Our driverless pallet stacker stands on two legs that lie under its lowered forks. Please design the leg; we need 80 a year.

Measure from the floor and from the rear face of the mast bulkhead. The leg is welded into that 20 mm bulkhead and to a cross plate whose rear face is 190 further forward. A bogie's pivot pin lies 1,065 behind the datum and 37 above the floor, in two cheeks welded to the leg's end. The floor pushes up there with 5.6 kN. The bogie's rollers begin at 978.

Two tongues on the bogie reach forward to 950. They are 98 wide over both and stand 7.4 to 18.6 above the pin's axis. The leg must stop them after about 4.5° of rocking each way.

The lowered fork leaves a space 130 wide under a plate 82 above the floor. Keep at least 20 off the floor. Use is indoors.

This is a cantilever with very little height. Between a floor gap of 25 and the fork's plate I can use 50, which leaves 7 above. A width of 120 leaves 5 on each side.

I take a box 120 x 50 with 10 mm walls, in S355. That is no standard hollow section, and the inner corners of a rolled one, about 10 in radius, would stop the tongues at about 2°. So the box is welded from four flats: two of 120 x 10 above and below, and two of 30 x 10 on edge between them. At the bulkhead the stress is 5.6 kN x 1,065 / 38,500 mm³ = 155 MPa. The wheel end bends about 11 mm under full load, which the forks' control has to allow for. A solid bar would be only 30% stiffer at twice the weight, and it would have no room for the tongues.

The hollow end is also the bogie's stop. Its 30 mm opening leaves 9.4 above and below the tongues, which enter it by 15.

The four long seams are welded from outside, 6 deep, so that the inner corners stay sharp for the tongues. They are ground flush, and the box's long edges are milled to a radius of 12. The leg is sawn square to 1,155, from the cross plate to 13 short of the rollers. It needs no other machining. It is painted after the frame is welded.

The part in CadQuery (millimetres):

```python
"""Leg.

The origin is the middle of its front end, 190 ahead of the bulkhead's rear face and 50 above the floor; y runs back
toward the bogie, z up. CROSS_Y and LEG_END are counted from a plane 535 ahead of the bulkhead's rear face.
"""

import cadquery as cq

CROSS_Y = 330
CROSS_T = 15
LEG_W = 120
LEG_H = 50
LEG_WALL = 10
LEG_R = 12
LEG_END = 1500
LEG_START = CROSS_Y + CROSS_T


def rounded_bar(w, h, radius):
    return cq.Workplane("XZ").rect(w, h).extrude(LEG_START - LEG_END).edges("|Y").fillet(radius)


def box_section(w, h, wall, radius):
    return rounded_bar(w, h, radius).cut(rounded_bar(w - 2 * wall, h - 2 * wall, radius - wall))


leg = box_section(LEG_W, LEG_H, LEG_WALL, LEG_R)

result = leg
```
